A guide robot's head should have a dark oval patch on its right front corner, like an ear. It sits on the painted ABS shell and carries no load, but hands and cleaning cloths will pass over it.

Coordinates: x to the right from the middle, y = 0 at the seam between the shell's halves, front negative, heights from the floor. The shell's surface at heights 1258, 1278, 1298, 1318 and 1334:
- half-width at the seam: 180, 174, 166, 154, 141
- side runs nearly straight forward to y = -72, -69, -66, -62, -57
- flat front at y = -137, -132, -127, -122, -118, with half-widths 141, 135, 129, 120, 106
- a smooth full curve joins side and front.

A visor on the front ends at x = 126. The patch must stay off it and off the seam. 60 a year.

The surface curves in two directions, so a flat patch would gape at its edges, and a forming tool for 60 small pieces is hard to justify. I print the ear in PA12 powder and paint it dark grey.

Its inner face is the shell's own surface moved out by 0.15 mm, which is the room for the adhesive. The outer face follows 2 mm further out. That is thick enough to handle and print, and low enough for a cloth to pass over with the outer edge rounded.

Seen from the side it is an oblong with round ends, 98 x 58 mm, centred at y = -55 and height 1291. It ends 6 mm before the seam, and in front it stops on the curved corner, short of the visor. Its outline has no sharp corners, but the rim is a step that stands 2.15 mm off the shell, and a cloth can catch on that if its outer edge is left sharp. So the outer edge is rounded to a radius of 1 mm all round, and is printed that way.

The part in CadQuery (millimetres):

```python
"""Right ear."""

import math
import cadquery as cq
from cadquery import Edge, Solid, Vector, Wire

FULLNESS, BODY_DRAFT = 0.56, 1.2
BODY_ROWS = [
    (470, 151, 8, (132, 12), (128, 12)),
    (500, 151, 8, (132, 12), (128, 12)),
    (518, 152, 10, (133, 18), (128, 14)),
    (538, 157, 24, (137, 54), (130, 32)),
    (558, 167, 44, (140, 104), (133, 54)),
    (588, 180, 64, (140, 146), (136, 78)),
    (622, 186, 75, (140, 163), (137, 94)),
    (680, 186, 75, (140, 166), (137, 100)),
    (920, 186, 75, (140, 166), (137, 100)),
    (1160, 186, 75, (140, 166), (137, 100)),
    (1218, 186, 75, (140, 156), (137, 98)),
    (1238, 184, 74, (140, 148), (135, 95)),
    (1250, 182, 73, (139, 144), (132, 93)),
    (1258, 180, 72, (137, 141), (130, 91)),
    (1278, 174, 69, (132, 135), (124, 87)),
    (1298, 166, 66, (127, 129), (116, 83)),
    (1318, 154, 62, (122, 120), (105, 77)),
    (1334, 141, 57, (118, 106), (94, 70)),
    (1342, 132, 53, (116, 96), (86, 66)),
    (1351, 119, 46, (106, 86), (75, 60)),
    (1361, 98, 32, (80, 68), (55, 50)),
    (1368, 70, 14, (38, 46), (28, 38)),
    (1369, 52, 4, (10, 36), (10, 30)),
]
EAR, EAR_AT, EAR_T, EAR_EDGE, BOND = (98, 58), (-55, 1291), 2, 1, 0.15


def eased(rows, count):
    """A function of 0..1 that runs through the rows at an even pace and never overshoots them, and its stations."""
    steps = [math.hypot(b[0] - a[0], max(abs(v - u) for u, v in zip(a[1:3], b[1:3])), (b[-1] - a[-1]) / 2) ** 0.7 for a, b in zip(rows, rows[1:])]
    rates = [[(v - u) / h for u, v in zip(a, b)] for a, b, h in zip(rows, rows[1:], steps)]
    slopes = [rates[0], *([2 * p * q / (p + q) if p * q > 0 else 0 for p, q in zip(a, b)] for a, b in zip(rates, rates[1:])), rates[-1]]

    def row(share):
        s, k = share * sum(steps), 0
        while k < len(steps) - 1 and s > steps[k]:
            s, k = s - steps[k], k + 1
        t, h = s / steps[k], steps[k]
        return [(1 + 2 * t) * (1 - t) ** 2 * a + t * (1 - t) ** 2 * h * p + t * t * (3 - 2 * t) * b + t * t * (t - 1) * h * q
                for a, b, p, q in zip(rows[k], rows[k + 1], slopes[k], slopes[k + 1])]
    return row, [k / (count - 1) for k in range(count)]


def on_curve(poles, u):
    """A point of the Bezier curve with these poles."""
    while len(poles) > 1:
        poles = [p + (q - p) * u for p, q in zip(poles, poles[1:])]
    return poles[0]


def lofted(rows, section, count, wall=0.0):
    """A solid lofted upward through the sections of its rows, flat on top; with wall, the room that lies so far inside it."""
    row, stations = eased(rows, count)
    wires, tiny = [], 1e-4
    for s in stations:
        edges = []
        for poles, below, above in zip(section(*row(s)), section(*row(s - tiny)), section(*row(s + tiny))):
            def point(u):
                along = on_curve(poles, u + tiny) - on_curve(poles, u - tiny)
                out = along.cross(on_curve(above, u) - on_curve(below, u)).normalized()
                out = Vector(0, 0, 1) if s == 1 else Vector(out.x, out.y, 0).normalized() if s == 0 else out
                return on_curve(poles, u) - out * wall
            if len(poles) == 2:
                edges.append([point(0), point(1)])
            else:
                edges.append([point(k / 8) for k in range(9)])
        for before, after in zip(edges, edges[1:]):
            after[0] = before[-1]
        curves = [Edge.makeLine(*e) if len(e) == 2 else Edge.makeSpline(e, parameters=list(range(9))) for e in edges]
        wires.append(Wire.assembleEdges(curves + [Edge.makeLine(edges[-1][-1], edges[0][0])]))
    return Solid.makeLoft(wires)


def both_sides(runs):
    """An outline from its right half, which begins at the front."""
    left = [[Vector(-p.x, p.y, p.z) for p in reversed(run)] for run in reversed(runs)]
    return left + [[left[-1][-1], runs[0][0]]] + runs


def body_outline(z, half, depth, flat, side, past):
    """Half of the body's section: a flat front, full corners, and sides that lean by the draft and run on past the seam."""
    lean = math.tan(math.radians(BODY_DRAFT))
    start, end = Vector(flat, -depth, z), Vector(half - side * lean, -side, z)
    rise = FULLNESS * (depth - side)
    corner = [start, start + Vector(FULLNESS * (end.x - flat), 0, 0), end - Vector(rise * lean, rise, 0), end]
    return both_sides([corner, [end, Vector(half + past * lean, past, z)]])


def body_form(wall=0.0):
    """The front half of the body."""
    rows = [(z, half, *front, side) for z, half, side, front, _ in BODY_ROWS]
    return lofted(rows, lambda *row: body_outline(*row, past=6 + wall), 56, wall)


def make_right_ear():
    """A dark patch that follows the head's corner"""
    ear = (
        cq.Workplane("YZ")
        .workplane(offset=100)
        .center(*EAR_AT)
        .slot2D(*EAR)
        .extrude(100)
        .intersect(cq.Workplane(obj=body_form(-EAR_T - BOND)))
    )
    # Where the rim meets the outer face it is rounded, so that a cloth slides over
    ear = ear.faces("|Z or %CYLINDER").edges("%BSPLINE").fillet(EAR_EDGE)
    return ear.cut(cq.Workplane(obj=body_form(-BOND)))


result = make_right_ear()
```
